Design the piece that joins a toy robot's two eye tubes to its neck. Everything is measured from the neck's upper hinge, whose axis runs across the robot.

The neck holds a 2.6 mm pin there, in a fork 4.4 mm wide that leaves a radius of 3.3 mm. The eyes hinge on 2.6 mm pins that run fore and aft, 10 mm to each side, 5.4 mm ahead and 5 mm up. Each eye has two knuckles with a gap of 5.4 mm between them, centred within 0.1 mm on that point. Its tube, 11 mm across, lies with its axis 9.4 mm above its hinge.

All three hinges are set by hand and must hold their pose, each at about 20 N·mm. Indoor use by children; 100,000 a year.

Three friction hinges in two directions set the shape: a lug in the middle, a crossbar ahead of and above it, and a ring at each end.

The lug is 4.2 mm wide and 6 mm across, to turn in the neck's fork. The rings are 5.2 mm long, which leaves 0.2 mm between an eye's knuckles. At 5.7 mm across they stay 1 mm below the tubes.

Each bore is 2.7 mm, with three short ribs that squeeze the 2.6 mm pin by 0.1 mm. They give the holding torque without a screw or spring.

Turning an eye bends the bar with 20 N·mm. At 3.6 x 2.6 mm its section modulus is 4.1 mm³, so the stress is 5 MPa. ABS is ample, and moulding makes it in one piece. The hinges cross, so slides must form the neck's hole while the mould opens along the eyes' pins.

CAD program (build123d, mm):

```python
"""Eye bracket. The upper neck hinge is the origin; the eyes look toward -y."""

from math import degrees, radians, tan
from build123d import *

LEFT, RIGHT = -1, 1
SIDES = (LEFT, RIGHT)
UNDER_TOP = (Align.CENTER, Align.CENTER, Align.MAX)
FIT = 0.1  # clearance of a peg in its seat
GRIP, GRIP_L, GRIP_W = 0.06, 1.5, 0.7  # the ribs' default interference, length and width; the hinges use HINGE_CRUSH in place of the first
LEAD_IN, LAND = 0.3, 2.8  # a hole's chamfer, and the default length of it that has no draft; the bores here have none throughout
DRAFT, RIB_DRAFT = 1.0, 0.6
KNUCKLE_D = 6
LUG_W = 4.2
HINGE_CRUSH = 0.1
HINGE_D = 2.6
EYE_PITCH = 20
EYE_HINGE = (-5.4, 5)  # ahead of and above the upper neck hinge
RING_L = 5.2
BRACKET_RING_D = 5.7
BAR_T = 2.6
BAR_W = 3.6


def turned(points):
    """A section in the XZ plane through (radius, z) points, to revolve about z."""
    with BuildSketch(Plane.XZ) as section:
        with BuildLine():
            Polyline(*points, close=True)
        make_face()
    return section.sketch


def lean(depth, angle=DRAFT):
    return depth * tan(radians(angle))


def bore(d, before=0, land=LAND, after=0):
    """A moulded hole at each of the current locations: a lead-in, a drafted length, the parallel land that grips or bears, and a drafted exit."""
    r, mouth_r = d / 2, d / 2 + lean(before, RIB_DRAFT)
    section = [(0, 0), (mouth_r + LEAD_IN, 0), (mouth_r, -LEAD_IN), *[(r, -before)] * (before > LEAD_IN), (r, -before - land)]
    section += [(r + lean(after, RIB_DRAFT), -before - land - after)] * (after > 0) + [(0, -before - land - after)]
    with BuildPart(mode=Mode.PRIVATE) as core_pin:
        revolve(turned(section), Axis.Z)
    add(core_pin.part, mode=Mode.SUBTRACT)


def rib_section(size, depth, grip=GRIP):
    r, ramp = (size - grip) / 2, 0.5
    return turned([(r, -depth), (r, -depth - GRIP_L), (r + 0.2, -depth - GRIP_L - ramp), (r + 0.2, ramp - depth)])


def grip_ribs(d, depth, grip=GRIP):
    """Three ribs along the round hole at each of the current locations, from depth below its mouth, that grip a peg of that diameter."""
    arc = degrees(2 * GRIP_W / d)
    with BuildPart(mode=Mode.PRIVATE) as rib:
        revolve(rib_section(d, depth, grip), Axis.Z, arc)
    with PolarLocations(0, 3, start_angle=90 - arc / 2):
        add(rib.part)


def friction_eye(length):
    """At each of the current locations, a lug's bore with the ribs that grip its hinge pin."""
    bore(HINGE_D + FIT, land=length)
    grip_ribs(HINGE_D, (length - GRIP_L) / 2, HINGE_CRUSH)


bar_y, bar_z = EYE_HINGE
with BuildPart() as bracket:
    with BuildSketch(Plane.YZ):
        Circle(KNUCKLE_D / 2)
        Polygon((0, KNUCKLE_D / 2), (bar_y + BAR_W / 2, bar_z + BAR_T / 2), (bar_y - BAR_W / 2, bar_z + BAR_T / 2), (bar_y - BAR_W / 2, bar_z - BAR_T / 2), (-KNUCKLE_D / 2 + 0.6, 1.4), (0, 0), align=None)
    extrude(amount=LUG_W / 2, both=True)
    with Locations(Plane.YZ.offset(LUG_W / 2)):
        friction_eye(LUG_W)
    with Locations((0, bar_y, bar_z)):
        Box(EYE_PITCH, BAR_W, BAR_T)
    with Locations(*[Plane((side * EYE_PITCH / 2, bar_y + RING_L / 2, bar_z), z_dir=(0, 1, 0)) for side in SIDES]):
        Cylinder(BRACKET_RING_D / 2, RING_L, align=UNDER_TOP)
        friction_eye(RING_L)

result = bracket.part
```
